- Job: the large gear of a robot's waist drive. It turns the input of a hollow reducer, round a fixed cable tube.
- Datum: the top face of the reducer's input, 136 mm across. It has a pilot of 94 mm, 3 mm high, and six M6 threads, 14 mm deep, on a 120 mm circle.
- Pinion: module 2, 22 teeth thinned by 0.1 mm, 122 mm from the axis, from 4 to 30 mm above the datum. Ratio needed: 100 to 22. Total tooth play: 0.2 mm.
- Two 6816 bearings (80 × 100 × 10) carry the gear on the tube, from 4 to 24 mm above the datum.
- Room: a chamber of 149 mm radius; screw heads on the tube's flange hang down to 28 mm above the datum.
- Load: 51 Nm at peak, about 640 rpm, reversing, in grease.
- 400 a year.

The ratio and pinion fix 100 teeth of module 2, 204 mm over the tips. At peak the teeth carry 51/0.1 = 510 N. A face of 22 mm takes that easily and stays within the pinion's 26 mm.

The gear reverses all day and its play must not grow, so it is 16MnCr5: turned, hobbed, case-hardened, then ground to remove the hardening distortion.

A 4 mm flange at the bottom is bored 94.02 mm for the input's pilot. Above it the bore opens to 99.99 mm, which grips both bearings' outer rings; the step between the bores stops the first one. The outer rings turn with the gear, so they are the ones to hold tight.

Six M6 screws go down through the web between bearing bore and teeth. Their heads are sunk 6 mm, flush with the top at 26 mm, which is 2 mm below the tube's screws.

The model, in build123d:

```python
"""Centre gear."""

import math
from collections import namedtuple
from functools import cache
from build123d import *

WORLD = Location()
NEAR = Rot(90, 0, 0)
CLEARANCE = {3: 3.4, 4: 4.5, 5: 5.5, 6: 6.6, 8: 9, 10: 11, 12: 13.5}
COUNTERBORE = {4: 8, 5: 10, 6: 11, 8: 15, 10: 18, 12: 20}
Ring = namedtuple("Ring", "bore outside width")
B6816 = Ring(80, 100, 10)
LEAD = 0.5
PLAY = 0.04
TIGHT = 0.01
Cycloid = namedtuple("Cycloid", "radius high carrier spigot carrier_circle case_circle case_holes seal ports")  # ports: angles of the grease ways between the carrier's screws
WAIST_GEAR = Cycloid(150, 110, 128, 152, 200, 326, 12, 150, (75,))
SUN_FLANGE_R = 68
MODULE = 2
CENTRE_TEETH = 100
BACKLASH = 0.1
WAIST_MOTOR_ANGLE = 116
FLOOR_TOP = 175
CENTRE_HUB = 4
CENTRE_FACE = 22
CENTRE_CIRCLE = 120
CENTRE_PILOT = 94
HUB_UNDER = FLOOR_TOP + WAIST_GEAR.high
CENTRE_GEAR_AT = Pos(0, 0, HUB_UNDER + 1) * Rot(0, 0, WAIST_MOTOR_ANGLE)


def polar(circle, angles):
    return [(circle / 2 * math.cos(math.radians(a)), circle / 2 * math.sin(math.radians(a))) for a in angles]


def spaced(circle, count, start=0.0, only=None):
    return polar(circle, [start + 360 * k / count for k in only or range(count)])


Bolts = namedtuple("Bolts", "seat points size length grip kind", defaults=["ISO4762"])
CENTRE_BOLTS = Bolts(CENTRE_GEAR_AT * Pos(0, 0, 20), spaced(CENTRE_CIRCLE, 6), 6, 30, 20)
CUT = Mode.SUBTRACT


def outline(points, at=WORLD):
    """A closed sketch through (u, v) or (u, v, corner): a positive corner is rounded, a negative one chamfered."""
    with BuildSketch(Plane(at)) as sketch:
        with BuildLine():
            Polyline([p[:2] for p in points], close=True)
        make_face()
        for u, v, corner in (p for p in points if len(p) == 3):
            vertex = sketch.vertices().sort_by_distance((u, v, 0))[0]
            fillet(vertex, corner) if corner > 0 else chamfer(vertex, -corner)
    return sketch.sketch


def turned(profile, at=WORLD, mode=Mode.ADD):
    """A profile in radius and height, revolved about z."""
    revolve(outline(profile, at * NEAR), Axis(at.position, Plane(at).z_dir), mode=mode)


@cache
def revolved(*profile):
    with BuildPart() as ring:
        turned(profile)
    return ring.part


def holes(bolts, place, *profile):
    """A hole of that profile at each screw, in the piece at that place."""
    with Locations([place.inverse() * bolts.seat * Pos(*p) for p in bolts.points]):
        add(revolved(*profile), mode=CUT)


def clear(bolts, place=WORLD, sunk=0):
    """Clearance holes; sunk: a counterbore of that height."""
    r = CLEARANCE[bolts.size] / 2
    head = [(COUNTERBORE[bolts.size] / 2, 0), (COUNTERBORE[bolts.size] / 2, sunk)] if sunk else []
    holes(bolts, place, (0, -bolts.grip), (r, -bolts.grip), (r, 0), *head, (0, sunk))


def tooth_gap(module, teeth, play):
    """One flank of the gap between two involute teeth of 20 degrees, from root to beyond the tip; the gap lies on +x."""
    pitch = module * teeth / 2
    base, root = pitch * math.cos(math.radians(20)), pitch - 1.25 * module
    involute = lambda r: math.tan(a := math.acos(min(base / r, 1))) - a
    half = lambda r: (math.pi * module / 2 + play) / (2 * pitch) - involute(pitch) + involute(r)
    start = max(base, root + 0.1 * module)
    return [(r * math.cos(half(r)), r * math.sin(half(r))) for r in (root, start, (start + pitch + module) / 2, pitch + 1.1 * module)]


def gap_sketch(flank, at):
    other = [(u, -v) for u, v in flank]
    with BuildSketch(Plane(at)) as sketch:
        with BuildLine():
            ThreePointArc(*flank[1:])
            ThreePointArc(*other[1:])
            Polyline(flank[1], flank[0], other[0], other[1])
            Line(flank[-1], other[-1])
        make_face()
    return sketch.sketch


def spur_teeth(teeth, z0, z1):
    gap = gap_sketch(tooth_gap(MODULE, teeth, BACKLASH), WORLD)
    with BuildSketch(Plane.XY.offset(z0)) as gaps:
        with PolarLocations(0, teeth):
            add(gap)
    extrude(gaps.sketch, amount=z1 - z0, mode=CUT)


def centre_gear_blank():
    tip, top, bore, pilot = MODULE * (CENTRE_TEETH / 2 + 1), CENTRE_HUB + CENTRE_FACE, (B6816.outside - TIGHT) / 2, (CENTRE_PILOT + PLAY / 2) / 2
    return [(pilot, 0, -LEAD), (SUN_FLANGE_R, 0, -LEAD), (SUN_FLANGE_R, CENTRE_HUB), (tip, CENTRE_HUB, -LEAD), (tip, top, -LEAD), (bore, top, -LEAD), (bore, CENTRE_HUB), (pilot, CENTRE_HUB)]


with BuildPart() as gear:
    turned(centre_gear_blank())
    spur_teeth(CENTRE_TEETH, CENTRE_HUB, CENTRE_HUB + CENTRE_FACE)
    clear(CENTRE_BOLTS, CENTRE_GEAR_AT, sunk=6)

result = gear.part
```
